Rear housing of a robot axis motor, splash-proof, 12,000 a year. Datum: stator stack's rear face, z rearward, mm.

Stack: 155 square, corners cut through (77.5, 39), (52, 52), (39, 77.5). M6 screws at (70, -35) and quarter turns, 7.5 kN each, washers bearing at z = 67; 8 mm sleeves stand out 12.5. Winding: radius 68, with four ears at 30° and quarter turns out to 72.5, to z = 22.3.

Brake: 92 across, back at z = 63, 52 mm pilot on to z = 65, four M5 at radius 38 from 22.5°, 4 mm pin at (40, 0) that also clocks the resolver housing, 22 Nm. Bearing 52 x 15 from z = 65, plus 0.3 shim, 540 N; 38 mm nut behind.

Resolver, 53 across, rests at z = 89. Its housing centres on 53, face at z = 83.8 over a 1 mm gasket; M4 at (70, 35) and quarter turns enter 11.8.

Connector: centre (-14, 78.5), z = 20.5, four M3 at ±11.3, O-ring 20 x 1.5 inside them. Lead carrier: 2.9 mm screws at radius 57, 35°, 75°, 145°. Sensor leads: radius 57, 60°. Earth: M4 at (0, 56).

Brake, bearing and resolver all hang on one wall, so that wall is what I design first. The part is die-cast in A380 with walls of about 4 mm. Stack face, brake seat and bearing bore are turned in one chucking, so the brake sits square to the shaft.

The bearing's shoulder lies at z = 80.26. With a bearing of full width and the 0.3 mm shim this leaves 0.04 mm of nip, so the brake clamps the outer ring and the shaft is located. A bearing may be 0.12 mm narrower, which would leave it 0.08 mm loose, so the shim is picked for each motor in steps of 0.05 mm. A 44 mm hole lets the nut turn.

The M6 screws sit in notches in every second lobe, on spot-faced seats 14 mm across. The M4 threads use the other lobes, so neither set blocks the other. Round each M4 hole a stop 7.4 mm across stands 0.8 mm above the gasket's land; it limits the squeeze to a fifth. A spigot turned to 52.96 mm centres the resolver housing. The earth pad is faced and left bare for contact. On top, the connector's threads end blind in two ribs, so they cannot leak.

CAD program (build123d, mm):

```python
"""Rear shield."""

import math
from functools import cache
from build123d import *

HALF, FLAT, VALLEY, EDGE_R = 77.5, 39, 52, 8
LOBE_OUT, LOBE_ALONG = 70, 35
WALL = 4
STOCK = 0.6  # on the machined faces of the castings
LEAD = 0.5  # lead-in chamfers
EDGE_BREAK = 0.3  # on the machined rims at the seams
POCKET_DRAFT, ROOM_R, ROOT_R, RIB = 2.5, 3, 1, 3
FRONT_L = 35
STACK_AT, STACK_L = FRONT_L, 80
SLEEVE_D = 8
REAR_SLEEVE_SEAT = 14
TIE_HOLE = 6.6
TIE_BOSS_R = 7.5
TIE_SPOT_D = 14
REAR_AT, REAR_L, REAR_GROW, REAR_DRAFT = STACK_AT + STACK_L, 83, 0.5, 0.55
TIE_SEAT, TIE_NOTCH_R, TIE_NOTCH = 67, 6.5, ((82, 22), (62.5, 29), (62.5, 54))
REAR_ROOM_DRAFT, BRAKE_SEAT, REAR_WALL_END = 1.2, 63, 68
REAR_HUB_D, REAR_SHOULDER_D, REAR_SPIGOT_END, REAR_RIB_END = 62, 44, 89, 80
NOTCH_WALL_R, M4_BOSS_R = 13, 5.5
EARTH_R = 56
EARTH_BOSS_D = 9
EARTH_PAD_D = 18
DOWEL_D = 4
DOWEL_R = 40
DOWEL_BOSS_D = 9
REAR_TAP_DEPTH, REAR_DRILL_DEPTH = 13, 15.5
GASKET_GAP = 0.8
STOP_D = 7.4
HOUSING_DRAFT = 0.9
PLAY = 0.04  # clearance of pilots and sliding seats
REAR_OD = 52
REAR_W = 15
SHIM_T = 0.3
SHIM_NIP = 0.04
BRAKE_D = 92
BRAKE_PILOT = 2
BRAKE_SCREW_R = 38
BRAKE_SCREW_ANGLE = 22.5
M5_HOLE = 5.5
RESOLVER_D = 53
M3_HOLE = 3.2
HEADER_R = 57
WAY_ANGLE = 60
WAY_D = 10
POST_ANGLES = (35, 75, 145)
PAD_HEIGHT, PAD_W, PAD_HOLE, PAD_DEPTH = 78.5, 29, 18, 10
PAD_TAP_DEPTH, PAD_DRILL_DEPTH, PAD_RIB_Y, PAD_RIB_R = 5.8, 6.6, 73, 2.6  # the threads lie outside the O-ring, so they end blind in two ribs
PLUG_OFFSET = 14
POWER_AT = 135.5
PLUG_SCREWS = 22.6
BRAKE_BACK_AT = REAR_AT + BRAKE_SEAT
REAR_BEARING_AT = BRAKE_BACK_AT + BRAKE_PILOT
NUT_AT = REAR_BEARING_AT + REAR_W
REAR_SHOULDER = NUT_AT + SHIM_T - SHIM_NIP - REAR_AT
QUARTERS = (0, 90, 180, 270)
UP = (Align.CENTER, Align.CENTER, Align.MIN)
DOWN = (Align.CENTER, Align.CENTER, Align.MAX)


def tan(degrees):
    return math.tan(math.radians(degrees))


def turned(point, degrees):
    c, s = math.cos(math.radians(degrees)), math.sin(math.radians(degrees))
    return (point[0] * c - point[1] * s, point[0] * s + point[1] * c, *point[2:])


def circle_of(radius, count, start=0):
    return [turned((radius, 0), start + 360 * k / count) for k in range(count)]


TIE_LOBES = [turned((LOBE_OUT, -LOBE_ALONG), a) for a in QUARTERS]
LUG_LOBES = [turned((LOBE_OUT, LOBE_ALONG), a) for a in QUARTERS]
BODY_CORNERS = [turned(p, a) for a in QUARTERS for p in ((HALF, FLAT), (VALLEY, VALLEY), (FLAT, HALF))]
BRAKE_SCREWS = circle_of(BRAKE_SCREW_R, 4, BRAKE_SCREW_ANGLE)
WAY = turned((HEADER_R, 0), WAY_ANGLE)
EARTH, DOWEL = (0, EARTH_R), (DOWEL_R, 0)
POSTS = [turned((HEADER_R, 0), a) for a in POST_ANGLES]
PLUG_HOLES = [turned((PLUG_SCREWS / 2, PLUG_SCREWS / 2), a) for a in QUARTERS]


def outline(corners, plane=Plane.XY):
    """A polygon with its corners rounded."""
    with BuildSketch() as sketch:
        Polygon(*[c[:2] for c in corners], align=None)
        for x, y, *radius in corners:
            if radius:
                fillet(sketch.vertices().sort_by_distance((x, y, 0))[0], radius[0])
    return plane * sketch.sketch


def half_section(*corners):
    """A profile in (radius, z), to be revolved about Z."""
    return outline(corners, Plane.XZ)


def annulus(inside, outside, z=0):
    with BuildSketch(Plane.XY.offset(z)) as sketch:
        Circle(outside / 2)
        Circle(inside / 2, mode=Mode.SUBTRACT)
    return sketch.sketch


def discs(places, diameter, z=0):
    with BuildSketch(Plane.XY.offset(z)) as sketch:
        with Locations(*places):
            Circle(diameter / 2)
    return sketch.sketch


def lobed(grow=0, z=0):
    """The body's section, grown all round."""
    with BuildSketch(Plane.XY.offset(z)) as sketch:
        Polygon(*BODY_CORNERS, align=None)
        fillet(sketch.vertices(), EDGE_R)
        if grow:
            offset(amount=grow)
    return sketch.sketch


def room(grow, tie_boss, lug_boss=0, z=0, pad=None):
    """The inside of a casting: the section less the bosses in its lobes, and the ribs under a receptacle at x = pad."""
    with BuildSketch(Plane.XY.offset(z)) as sketch:
        add(lobed(grow - ROOM_R))
        add(discs(TIE_LOBES, 2 * (tie_boss + ROOM_R)), mode=Mode.SUBTRACT)
        if lug_boss:
            add(discs(LUG_LOBES, 2 * (lug_boss + ROOM_R)), mode=Mode.SUBTRACT)
        if pad:
            add(discs([(pad + side * PLUG_SCREWS / 2, PAD_RIB_Y) for side in (-1, 1)], 2 * (PAD_RIB_R + ROOM_R)), mode=Mode.SUBTRACT)
        offset(amount=ROOM_R)
    return sketch.sketch


def root_edges(part, z):
    """The edges round the floors that lie at z."""
    return part.faces().filter_by(Plane.XY).filter_by(lambda face: abs(face.center().Z - z) < 0.01).edges()


def rim_at(part, z):
    """The outer edge of the end face at z."""
    faces = part.faces().filter_by(Plane.XY).filter_by(lambda face: abs(face.center().Z - z) < 0.01)
    return max((face.outer_wire() for face in faces), key=lambda wire: wire.length)


def notches(corners, radius, side, z):
    """Screw notches in every second lobe: side 1 for the lugs, -1 for the tie screws."""
    a, b, c = corners
    one = [a, (*b, radius), c, (max(a[0], c[0]), max(a[1], c[1]))]
    one = [(x, side * y, *r) for x, y, *r in one]
    with BuildSketch(Plane.XY.offset(z)) as sketch:
        with PolarLocations(0, 4):
            add(outline(one))
    return sketch.sketch


def ribs(start, ends, z):
    """Radial ribs from a hub: ends gives each one's angle and outer radius."""
    with BuildSketch(Plane.XY.offset(z)) as sketch:
        for angle, end in ends:
            with Locations(turned(((start + end) / 2, 0), angle)):
                Rectangle(end - start, RIB, rotation=angle)
    return sketch.sketch


RIB_ENDS = [(a, HALF - 2) for a in QUARTERS] + [(a + 45, VALLEY * math.sqrt(2) - 2) for a in QUARTERS]


def blind_hole(diameter, depth, drill, drill_depth, mouth=0):
    """A tapped or reamed hole along -Z from z = 0, with the drilled hole and its point below it."""
    top = [(diameter / 2 + mouth, 0), (diameter / 2, -mouth)] if mouth else [(diameter / 2, 0)]
    with BuildPart() as hole:
        revolve(half_section((0, 0), *top, (diameter / 2, -depth), (drill / 2, -depth), (drill / 2, -drill_depth), (0, -drill_depth - drill / 2 / tan(70))), Axis.Z)
    return hole.part


def pad_plane(x, z):
    """The face on which a receptacle stands."""
    return Plane((x, PAD_HEIGHT, z), x_dir=(1, 0, 0), z_dir=(0, 1, 0))


def pad_outline(x):
    top = PAD_HEIGHT + STOCK + 0.4
    return outline([(x - PAD_W / 2 - 1, HALF - 2), (x + PAD_W / 2 + 1, HALF - 2), (x + PAD_W / 2, top), (x - PAD_W / 2, top)], Plane.XY.offset(-STOCK))


def pad_cut(x, z):
    """What is milled and drilled for a receptacle."""
    with BuildPart() as cut:
        with Locations(pad_plane(x, z)):
            Box(2 * PAD_W, 3 * PAD_W, 3, align=UP)
            Cylinder(PAD_HOLE / 2, PAD_DEPTH, align=DOWN)
            with Locations(*PLUG_HOLES):
                add(blind_hole(3, PAD_TAP_DEPTH, 2.5, PAD_DRILL_DEPTH))
    return cut.part


def notch_brinks():
    """The chamfer that is cast on the outer edge of each tie screw's seat; EDGE_BREAK of it is left after spot facing."""
    wall = REAR_GROW - (TIE_SEAT + STOCK) * tan(REAR_DRAFT)
    with BuildPart() as brinks:
        extrude(notches(TIE_NOTCH, TIE_NOTCH_R, -1, TIE_SEAT + STOCK), 2 * STOCK, dir=(0, 0, -1), taper=POCKET_DRAFT)
        extrude(lobed(wall + STOCK - EDGE_BREAK, TIE_SEAT - STOCK), 2 * STOCK, dir=(0, 0, 1), taper=45, mode=Mode.SUBTRACT)
    return brinks.part


@cache
def rear_shield_casting():
    rear, floor, shoulder = REAR_L + STOCK, BRAKE_SEAT + STOCK, REAR_SHOULDER - STOCK
    step, end = REAR_L + GASKET_GAP + STOCK, REAR_SPIGOT_END + STOCK
    with BuildPart() as shield:
        extrude(lobed(REAR_GROW, -STOCK), rear + STOCK, dir=(0, 0, 1), taper=REAR_DRAFT)
        extrude(pad_outline(-PLUG_OFFSET), POWER_AT - REAR_AT + PAD_W / 2 + STOCK, dir=(0, 0, 1), taper=HOUSING_DRAFT)
        extrude(notches(TIE_NOTCH, TIE_NOTCH_R, -1, TIE_SEAT + STOCK), REAR_L - TIE_SEAT, dir=(0, 0, 1), taper=-POCKET_DRAFT, mode=Mode.SUBTRACT)
        add(notch_brinks(), mode=Mode.SUBTRACT)
        extrude(room(REAR_GROW - WALL, TIE_BOSS_R, z=-STOCK, pad=-PLUG_OFFSET), floor + STOCK, dir=(0, 0, 1), taper=REAR_ROOM_DRAFT, mode=Mode.SUBTRACT)
        extrude(room(-WALL, NOTCH_WALL_R, M4_BOSS_R, rear), rear - REAR_WALL_END, dir=(0, 0, -1), taper=POCKET_DRAFT, mode=Mode.SUBTRACT)
        revolve(half_section((0, BRAKE_SEAT - STOCK), (BRAKE_D / 2 + 1, BRAKE_SEAT - STOCK), (BRAKE_D / 2 + 2, floor), (BRAKE_D / 2 + 2, REAR_WALL_END), (REAR_HUB_D / 2, REAR_WALL_END),
                             (REAR_HUB_D / 2 - 0.8, step), (RESOLVER_D / 2 + STOCK + 0.3, step), (RESOLVER_D / 2 + STOCK, end), (0, end)), Axis.Z)  # brake pad and bearing hub
        fillet(root_edges(shield.part, REAR_WALL_END) + root_edges(shield.part, floor), ROOT_R)
        extrude(ribs(REAR_OD / 2 + 2, RIB_ENDS, REAR_WALL_END - 1), REAR_RIB_END - REAR_WALL_END + 1, dir=(0, 0, 1), taper=POCKET_DRAFT)
        extrude(discs([EARTH], EARTH_BOSS_D, REAR_WALL_END), REAR_RIB_END - REAR_WALL_END, dir=(0, 0, 1), taper=POCKET_DRAFT)
        extrude(discs([EARTH], EARTH_PAD_D, floor), 2 * STOCK, dir=(0, 0, -1), taper=30)
        extrude(discs([DOWEL], DOWEL_BOSS_D, REAR_WALL_END), step - REAR_WALL_END, dir=(0, 0, 1), taper=POCKET_DRAFT)
        extrude(discs(LUG_LOBES, STOP_D + 2 * STOCK, rear), GASKET_GAP, dir=(0, 0, 1), taper=10)  # stops for the housing screws
        revolve(half_section((0, BRAKE_SEAT - STOCK), (REAR_OD / 2 - STOCK + 0.3, BRAKE_SEAT - STOCK), (REAR_OD / 2 - STOCK - 0.4, shoulder, 1),
                             (REAR_SHOULDER_D / 2, shoulder), (REAR_SHOULDER_D / 2 + 0.5, end), (0, end)), Axis.Z, mode=Mode.SUBTRACT)
        extrude(discs(TIE_LOBES, TIE_HOLE - 0.2, -STOCK), TIE_SEAT / 2 + STOCK, dir=(0, 0, 1), taper=1.7, mode=Mode.SUBTRACT)  # cored from both ends
        extrude(discs(TIE_LOBES, TIE_HOLE - 0.2, TIE_SEAT + STOCK), TIE_SEAT / 2 + STOCK, dir=(0, 0, -1), taper=1.7, mode=Mode.SUBTRACT)
        extrude(discs(LUG_LOBES, 3.2, step), REAR_TAP_DEPTH, dir=(0, 0, -1), taper=POCKET_DRAFT, mode=Mode.SUBTRACT)
    return shield.part


bore, seat, step, spigot = REAR_OD / 2, EARTH_R + EARTH_PAD_D / 2 + 1, REAR_L + GASKET_GAP, (RESOLVER_D - PLAY) / 2
with BuildPart() as shield:
    add(rear_shield_casting())
    split(bisect_by=Plane.XY, keep=Keep.TOP)
    revolve(half_section((0, 10), (seat, 10), (seat, BRAKE_SEAT), (bore + LEAD, BRAKE_SEAT), (bore, BRAKE_SEAT + LEAD), (bore, REAR_SHOULDER, 0.2), (0, REAR_SHOULDER)), Axis.Z, mode=Mode.SUBTRACT)
    revolve(half_section((2 * HALF, step), (spigot, step, 0.4), (spigot, REAR_SPIGOT_END - LEAD), (spigot - LEAD, REAR_SPIGOT_END),
                         (0, REAR_SPIGOT_END), (0, 100), (2 * HALF, 100)), Axis.Z, mode=Mode.SUBTRACT)
    with BuildSketch(Plane.XY.offset(REAR_L)):  # the gasket's land
        add(annulus(2 * EARTH_R, 4 * HALF))
        add(discs(LUG_LOBES, STOP_D), mode=Mode.SUBTRACT)
    extrude(amount=GASKET_GAP, mode=Mode.SUBTRACT)
    extrude(discs(TIE_LOBES, TIE_SPOT_D, TIE_SEAT), REAR_L - TIE_SEAT, dir=(0, 0, 1), mode=Mode.SUBTRACT)  # bare seats for the washers
    with Locations(Plane.XY.rotated((180, 0, 0))), Locations(*[(x, -y) for x, y in TIE_LOBES]):
        CounterSinkHole(SLEEVE_D / 2, SLEEVE_D / 2 + LEAD, REAR_SLEEVE_SEAT, 90)
    extrude(discs(TIE_LOBES, TIE_HOLE), TIE_SEAT, dir=(0, 0, 1), mode=Mode.SUBTRACT)
    extrude(discs(BRAKE_SCREWS, M5_HOLE), REAR_L, dir=(0, 0, 1), mode=Mode.SUBTRACT)
    extrude(discs([EARTH], 4), REAR_L, dir=(0, 0, 1), mode=Mode.SUBTRACT)
    extrude(discs([WAY], WAY_D), REAR_L, dir=(0, 0, 1), mode=Mode.SUBTRACT)
    extrude(discs([DOWEL], DOWEL_D), step, dir=(0, 0, 1), mode=Mode.SUBTRACT)
    extrude(discs(POSTS, M3_HOLE), REAR_WALL_END, dir=(0, 0, 1), mode=Mode.SUBTRACT)
    with Locations(Plane.XY.offset(step)), Locations(*LUG_LOBES):
        add(blind_hole(4, REAR_TAP_DEPTH, 3.3, REAR_DRILL_DEPTH), mode=Mode.SUBTRACT)
    add(pad_cut(-PLUG_OFFSET, POWER_AT - REAR_AT), mode=Mode.SUBTRACT)
    for z in (0, REAR_L):
        chamfer(rim_at(shield.part, z).edges(), EDGE_BREAK)

result = shield.part
```
